- Foot of a welded steel pedestal that carries a small industrial robot on a concrete floor.
- Datum: centre of the column, x and y along its sides.
- A 150 mm square steel tube with 5 mm walls is welded on at the datum. Four 10 mm thick ribs run from it along +x, −x, +y and −y, out to 215 mm.
- A scrap bin fills the corner beyond x = 120 mm and y = 60 mm.
- The floor takes M16 anchors with 30 mm washers.
- Overturning moment 1,100 N m in any direction.
- Everything stays within a 550 mm square. Dry rooms, rough handling.
- 4,000 a year.

The plate must spread 1,100 N m to the anchors and leave the bin its corner. Weldable S235, laser-cut, gives outline and holes in one step.

It is 480 mm square, with the corner beyond x = 110 and y = 50 mm removed, 10 mm clear of the bin. Three 18 mm holes sit at the remaining corners, 215 mm out. The fourth moves to (215, 27): its washer clears the rib by 7 mm, and 14 mm of plate remain to the cut edge.

If one anchor held the whole moment over 455 mm, it would pull 2.4 kN. Across the line between two rib ends, 152 mm away and 304 mm long, 15 mm plate then bears 2,400 × 152 / 11,400 mm³ = 32 MPa.

Corners are rounded to 8 mm for shins and paint, and the upper edges are chamfered 0.5 mm.

The model, in CadQuery:

```python
"""Floor plate."""

import cadquery as cq

EDGE_BREAK = 0.5
FLOOR_PLATE, FLOOR_THICK, FLOOR_NOTCH = 480, 15, (110, 50)  # the notch clears the scrap bin
ANCHOR_HOLES, ANCHOR_D = [(-215, -215), (215, -215), (215, 27), (-215, 215)], 18


def floor_plate_blank():
    notch = (
        cq.Workplane("XY")
        .box(FLOOR_PLATE, FLOOR_PLATE, FLOOR_THICK, centered=False)
        .translate((*FLOOR_NOTCH, 0))
    )
    return (
        cq.Workplane("XY")
        .rect(FLOOR_PLATE, FLOOR_PLATE)
        .extrude(FLOOR_THICK)
        .cut(notch)
        .edges("|Z")
        .fillet(8)
        .faces(">Z")
        .workplane(origin=(0, 0, FLOOR_THICK))
        .pushPoints(ANCHOR_HOLES)
        .hole(ANCHOR_D)
    )


plate = floor_plate_blank().faces(">Z").edges().chamfer(EDGE_BREAK)

result = plate
```
